This is the right-hand end wall of a mixing trough, and it also carries the drive. Positions are (forward, up) in mm from the rotor's axis.

Trough skin: outer radius 310 behind and below, a straight rear wall rising at 45 degrees from (-219, 219), its face 5 mm further out from (-170, 276) up to the top plate, floor underside at -310, top plate from (-28, 418) to (364, 397). The mouth line leans back 8 degrees from (466, -310). A 15 mm cutting edge lies under the floor from 385 forward.

Seal housing: 129.6 spigot, four M16 on a 177 circle at 85, 175, 265 and 355 degrees. Motor axis (215, 560): 100 mm nose, moving 5 down and 22 up, with four M12 at 100 to each side, 38 below and 62 above. Grate screws M16 at (377, -129) and (340, 129). Inside gussets stand at 50 forward, 414 to about 632 up with its head leaning forward 22 degrees from 558, and at 342 forward, 399 to 621 up. Add a hole for a 35 mm shackle pin at the rear top.

The chain pulls 28 kN between the axes, 34 kN in a stall, 113 outside the plate. 300 a year, outdoors.

One laser-cut plate does both jobs, so the bearing and the motor are located by the same cut. It is 10 mm S355.

The chain's working pull, 118 mm from the plate's middle, bends it by 3.3 kN m. The plate is about 465 mm wide at the tower's foot, and some 395 mm is left beside the shackle hole. Plain plate would see some 430 MPa at the foot and 500 MPa beside the hole, and yield at both, so the gussets have to carry the moment.

The shackle hole is at (-25, 465), 47 mm from the top plate, because the eye round a 35 mm pin reaches some 38 mm. Lower and further back, at (-60, 418), its centre would be only 23 mm from the sloping rear wall, and the shackle couldn't be fitted. The hole leaves 15.6 mm of metal to the rear edge.

The tower rises to 669 mm, above the gussets. The motor's window is 106 mm wide and 133 mm tall, which clears the nose by 3 mm over its whole travel. The clamp bolts get round 13.5 mm holes, so the sliding has to happen in the motor's own plate.

Behind and below, the edge stands at 325 mm radius, 15 mm outside the skin, which leaves a land for the fillet weld. A lobe at the lower rear reaches 348 mm. The grate's threads are tapped after welding.

The part in CadQuery (millimetres):

```python
"""Drive plate."""

from math import cos, radians, sin, tan
import cadquery as cq

END_T = 10
END_R = 325
SHELL_R = 310
MOUTH_Y, MOUTH_LEAN, KNEE_Z = 422, 8, 410  # the front edge: its place at the rotor's height, its lean, and the height where it turns upright
REAR_ANGLE, TOWER_TOP = 54.5, 669
LOBE_R, LOBE_FROM, LOBE_TO = 348, 186, 248
LIFT_HOLE, LIFT_D = (-25, 465), 38  # the shackle's eye reaches 38 mm from the centre and must clear the top plate
EDGE_Y = 385
STUB_HOLE = 130
BEARING_PCD = 177
MOTOR_Y, MOTOR_Z = 215, 560
TRAVEL, SLACK = 22, 5  # the motor goes up to tension the chain, down to join it
CLAMP_Y = 100
CLAMP_Z = (-38, 62)
NOSE_D = 100
OUTLET_ANGLE = 220
GRATE_AT = (355, -50)
GRATE_BOLT = 130
M12 = 13.5
M16 = 17.5


def polar(r, angle, start=(0, 0)):
    return (start[0] + r * cos(radians(angle)), start[1] + r * sin(radians(angle)))


def mouth(z):
    return (MOUTH_Y - z * tan(radians(MOUTH_LEAN)), z)


GRATE_BOLTS = [
    polar(GRATE_AT[1] + way * GRATE_BOLT, MOUTH_LEAN + 90, start=polar(GRATE_AT[0], MOUTH_LEAN))
    for way in (-1, 1)
]
CLAMP_BOLTS = [(MOTOR_Y + way * CLAMP_Y, MOTOR_Z + z) for way in (-1, 1) for z in CLAMP_Z]
BEARING_BOLTS = [polar(BEARING_PCD / 2, OUTLET_ANGLE + 45 + 90 * k) for k in range(4)]


def end_outline(height):
    start = polar(END_R, REAR_ANGLE + 90)
    rear = polar((height - start[1]) / sin(radians(REAR_ANGLE)), REAR_ANGLE, start=start)
    return (
        cq.Workplane("XY")
        .moveTo(*start)
        .lineTo(*rear)
        .lineTo(mouth(KNEE_Z)[0], height)
        .lineTo(*mouth(KNEE_Z))
        .lineTo(*mouth(-SHELL_R))
        .lineTo(EDGE_Y, -SHELL_R)
        .lineTo(EDGE_Y, -END_R)
        .lineTo(0, -END_R)
        .threePointArc(polar(END_R, (270 + LOBE_TO + 2) / 2), polar(END_R, LOBE_TO + 2))
        .lineTo(*polar(LOBE_R, LOBE_TO))
        .threePointArc(polar(LOBE_R, (LOBE_FROM + LOBE_TO) / 2), polar(LOBE_R, LOBE_FROM))
        .lineTo(*polar(END_R, LOBE_FROM - 3))
        .threePointArc(polar(END_R, (LOBE_FROM - 3 + REAR_ANGLE + 90) / 2), start)
        .close()
    )


plate = (
    end_outline(TOWER_TOP)
    .extrude(END_T)
    .edges("|Z")
    .edges(">Y")
    .fillet(30)
)

plate = (
    plate.faces(">Z")
    .workplane(origin=(0, 0, END_T))
    .hole(STUB_HOLE)
    .pushPoints(BEARING_BOLTS)
    .hole(M16)
    .pushPoints(GRATE_BOLTS)
    .hole(16)
    .pushPoints([LIFT_HOLE])
    .hole(LIFT_D)
    # Lets the motor's nose and its clamp bolts through, about the motor's axis.
    .pushPoints([(MOTOR_Y, MOTOR_Z + (TRAVEL - SLACK) / 2)])
    .slot2D(TRAVEL + SLACK + NOSE_D + 6, NOSE_D + 6, 90)
    .cutThruAll()
    .pushPoints(CLAMP_BOLTS)
    .hole(M12)
)

result = plate
```
